The gearmotor of a floor robot's wet mop lies in a plastic sleeve inside the roller. The sleeve's open end must be shut against spray, and the motor's lead has to get out there.

Datum: motor axis at the sleeve's mouth; depth runs inward, mm.
- Sleeve: bore 26.6, outside 30.2, with a flange of 35 over the first 3.
- Slot through the sleeve's wall, upward: centred 3 to the rear of the axis, 6 wide at the mouth, sides closing in by 3° each, 6.5 deep.
- Lead: Ø3, leaves straight up through the slot, 4 deep and 3 to the rear.
- Motor's back: 7 deep.
- A wall stands against the mouth, so nothing may stick out.
- Water with detergent; 300,000 a year.

One soft piece can close bore, slot and lead together, so this is a silicone moulding that seals by being oversize everywhere. Its disc is 27 mm across in a 26.6 mm bore. Its tongue is 6.3 mm wide in a 6 mm slot, and tapers inward by 2° a side. The hole for the lead is 2.8 mm on a 3 mm cable, so it also grips the lead.

The disc is only 2 mm thick and sits 0.4 mm inside the mouth, which leaves more than 4 mm before the motor's back for the lead to bend. The tongue is 6.2 mm long and fills the slot to its end, because the lead crosses it 4 mm deep and needs rubber on both sides. The hole runs across the mould's opening direction, so a slide forms it.

The model, in FreeCAD:

```python
"""Mop motor plug. It shuts the sleeve's mouth and its slot, and grips the motor's lead.

Drawn in the robot's coordinates: the motor axis meets the sleeve's mouth at (-16, -94.5, 21.8);
x runs inward, y forward, z up.
"""

import math
import FreeCAD as App
import Part
from FreeCAD import Vector

ROLLER = (-94.5, 21.8)
CARRIAGE_X = (-18, 170)
LANE_Y = -94
CABLE_PORT = (-12, LANE_Y - 3.5)


def rect(x, y0, y1, z0, z1):
    return Part.makePolygon([
        Vector(x, y0, z0),
        Vector(x, y1, z0),
        Vector(x, y1, z1),
        Vector(x, y0, z1),
        Vector(x, y0, z0),
    ])


def drafted(y0, y1, z0, z1, start, end, draft):
    """The rectangle extruded from start, where it has its size, to end, narrowing by the draft."""
    inset = abs(end - start) * math.tan(math.radians(draft))
    base = rect(start, y0, y1, z0, z1)
    tip = rect(end, y0 + inset, y1 - inset, z0 + inset, z1 - inset)
    return Part.makeLoft([base, tip], True, True)


x0, y = CARRIAGE_X[0] + 2.4, CABLE_PORT[1]
tongue = (y - 3.15, y + 3.15, ROLLER[1] + 10.5, ROLLER[1] + 15.5)

disc = Part.makeCylinder(27 / 2, 2, Vector(x0, *ROLLER), Vector(1, 0, 0))
tongue_root = Part.makeBox(2, 6.3, 5, Vector(x0, tongue[0], tongue[2]))
tongue_tip = drafted(*tongue, x0 + 2, x0 + 6.2, 2)
plug = disc.multiFuse([tongue_root, tongue_tip]).removeSplitter()

# An opening across the mould's pull.
side_opening = Part.makeCylinder(2.8 / 2, 6, Vector(CABLE_PORT[0] + 0.2, y, ROLLER[1] + 10))

result = plug.cut(side_opening)
Part.show(result)
```
